This is the face that customers bolt their grippers to, at the end of a 35 kg robot arm. It must follow ISO 9409-1-80-6-M8: 100 mm across, a 50 mm H7 centring bore, six M8 threads and an 8 mm H7 pin hole on an 80 mm circle.

Behind it is the last reducer. With its output face as zero, the tool face lies at +19 mm. The output is 69.96 mm in diameter and has six M8 threads on a 35 mm circle and, midway between two of them, a 6 mm hole on a 56 mm circle for a pin that is pressed into the flange. The fixed case begins at −5 mm. Nothing may stand above the floor of the centring bore.

To set the axis to zero, a gauge with a 4 mm pin must enter the rim radially, at +10 mm and 30° round from the side opposite the reducer's pin, anticlockwise as seen from the tool.

The joint turns with up to 178 N m. Tools are changed often. Quantity: 400 a year.

Frequent tool changes wear threads, so the flange is C45 steel. It is nearly all round, so it is turned, then drilled and tapped.

A 3 mm skirt with a 70 mm bore slips over the reducer's output and centres the flange; it ends 2 mm short of the fixed case. The pin hole sets the angle.

The reducer's screws lie inside the 50 mm centring bore, which is 6 mm deep. Below its floor at +13 mm, counterbores go down to 4.8 mm from the output face, so the 8 mm heads end 0.2 mm under the floor.

The screws sit at only 17.5 mm radius. At 17 kN each and a friction of 0.15, they hold 6 × 17,000 × 0.15 × 0.0175 = 268 N m, against a peak of 178.

The tool threads are 12 mm deep and the pin hole 8 mm. A 4 mm reamed hole in the rim takes the gauge.

The part in CadQuery (millimetres):

```python
"""Tool flange."""

import math
import cadquery as cq

FLANGE_X = 175
PITCH = {8: 1.25}
CLEARANCE = {8: 9}
GAUGE_PIN = 4
GAUGE_SPAN = 38
GAUGE_ANGLE = 30
TWIST_OUT_X = 156
HEAD_GAUGE_X = 128
TWIST_OUTPUT_D = 70
TOOL_T, TOOL_GRIP = FLANGE_X - TWIST_OUT_X, 4.8
EDGE = 0.5


def circle_of(pcd, angles):
    return [(pcd / 2 * math.cos(math.radians(a)), pcd / 2 * math.sin(math.radians(a))) for a in angles]


def drilled(plane, spots, d, depth, pilot, deep, point=20):
    """Blind holes of diameter d, with the pilot drill's full depth and cone below."""
    cone = pilot / 2 * math.tan(math.radians(point))
    profile = [(0, 0), (d / 2, 0), (d / 2, -depth), (pilot / 2, -depth)]
    if deep > depth:
        profile.append((pilot / 2, -deep))
    profile.append((0, -deep - cone))
    tool = cq.Workplane("XZ").polyline(profile).close().revolve(360, (0, 0, 0), (0, 1, 0)).val()
    return cq.Workplane(plane).pushPoints(spots).eachpoint(lambda loc: tool.moved(loc), True)


top = cq.Plane((0, 0, TOOL_T), (1, 0, 0), (0, 0, 1))
reducer_face = cq.Plane((0, 0, 0), (1, 0, 0), (0, 0, -1))
c, s = math.cos(math.radians(GAUGE_ANGLE)), math.sin(math.radians(GAUGE_ANGLE))
rim = cq.Plane((50 * c, 50 * s, HEAD_GAUGE_X + GAUGE_SPAN - TWIST_OUT_X), (-s, c, 0), (c, s, 0))

# profile (radius, height) with chamfered edges
seat = TOOL_T - 6
outside = [
    (39 - EDGE, -3), (39, -3 + EDGE), (39, 1),
    (50 - EDGE, 1), (50, 1 + EDGE), (50, TOOL_T - EDGE), (50 - EDGE, TOOL_T),
]
r = TWIST_OUTPUT_D / 2
bore = [
    (r + EDGE, -3), (r, -3 + EDGE), (r, 0),
    (8 + EDGE, 0), (8, EDGE), (8, seat - EDGE), (8 + EDGE, seat),
    (25, seat), (25, TOOL_T - EDGE), (25 + EDGE, TOOL_T),
]
flange = cq.Workplane("XZ").polyline(outside + bore[::-1]).close().revolve(360, (0, 0, 0), (0, 1, 0))

# counterbores and screw holes
flange = (
    flange.copyWorkplane(cq.Workplane("XY", origin=(0, 0, seat)))
    .pushPoints(circle_of(35, range(30, 360, 60)))
    .cboreHole(CLEARANCE[8], 14, seat - TOOL_GRIP)
)

# tool screws
flange = flange.cut(drilled(top, circle_of(80, range(0, 360, 60)), 8, 12, 6.8, 12 + 2 * PITCH[8]))

# tool dowel
flange = flange.cut(drilled(top, circle_of(80, [90]), 8, 8, 7.8, 9))

# reducer dowel
flange = flange.cut(drilled(reducer_face, [(-28, 0)], 6, 8, 5.8, 9))

# zero gauge; in the jig the drill is more pointed, and the reamer goes to its cone
flange = flange.cut(drilled(rim, [(0, 0)], GAUGE_PIN, 5, GAUGE_PIN - 0.2, 5, point=31))

result = flange
```
